Each of a screed machine's two tracks runs over two rollers. We need the roller's body, 400 a year.

- A flat belt 2 mm thick runs round it. Two guide strips inside the belt stand 205 mm apart and must pass the roller's ends freely.
- Front rollers: axis 30.6 mm above the floor, belt directly on the body.
- Rear rollers: axis 32 mm above the floor, with a 1.5 mm rubber sleeve glued on.
- A hub is pressed into each end. Its outside is 52.09 mm, or 52.05 mm at the inner end of a front roller, over a length of 14 mm.
- Load is 600 N, spread along the roller. One hub of each rear roller also passes on 15 N m.
- Surroundings: wet cement and grit.

Both axle heights leave a radius of about 28.5 mm for the body, which suits standard 57.15 mm tube. I use 6061-T6 aluminium tube with a 3.2 mm wall. As a beam 204 mm long it sees 600 x 204 / 8 = 15 N m, about 2 MPa, so a thicker wall would only add mass.

The length of 204 mm leaves 0.5 mm to each guide strip: close enough to steer the belt, and free to turn.

Only the ends are machined. Each is bored to 52.00 to 52.02 mm, 14 mm deep, and the step down to the tube's own 50.8 mm bore stops the hub. A 0.5 mm chamfer starts it straight.

The wall at the seat is 2.6 mm. The tightest hub stretches it by 0.09 / 52 = 0.17 %, at most 120 MPa, half of what the alloy bears. The hub that drives a rear roller is at least 0.07 mm oversize and presses on its seat with nearly 8 MPa. At a friction of 0.1 that passes on over 40 N m, so the 15 N m need no key. The 52.05 mm hubs keep at least 0.03 mm and pass on no torque.

Wet cement eats bare aluminium, and anodising doesn't stop it. Like an aluminium straightedge, the roller must be rinsed at the end of each day's work, before the cement sets under the belt; the machine's manual has to say so.

The part in CadQuery (millimetres):

```python
"""Roller tube."""

import cadquery as cq

INCH = 25.4
LEAD_IN = 0.5
TRACK_SPAN = 228
ROLLER_D = 2.25 * INCH
ROLLER_WALL = INCH / 8
ROLLER_GAP = 12
ROLLER_L = TRACK_SPAN - 2 * ROLLER_GAP
HUB_D = 52
HUB_L = 14

end, bore = ROLLER_L / 2, ROLLER_D - 2 * ROLLER_WALL
tube = (
    cq.Workplane("XY", origin=(0, 0, -end))
    .circle(ROLLER_D / 2)
    .circle(bore / 2)
    .extrude(ROLLER_L)
    .faces(">Z").workplane().hole(HUB_D, HUB_L)
    .faces("<Z").workplane().hole(HUB_D, HUB_L)
    .edges(">Z or <Z").edges(cq.selectors.RadiusNthSelector(0))
    .chamfer(LEAD_IN)
)

result = tube
```
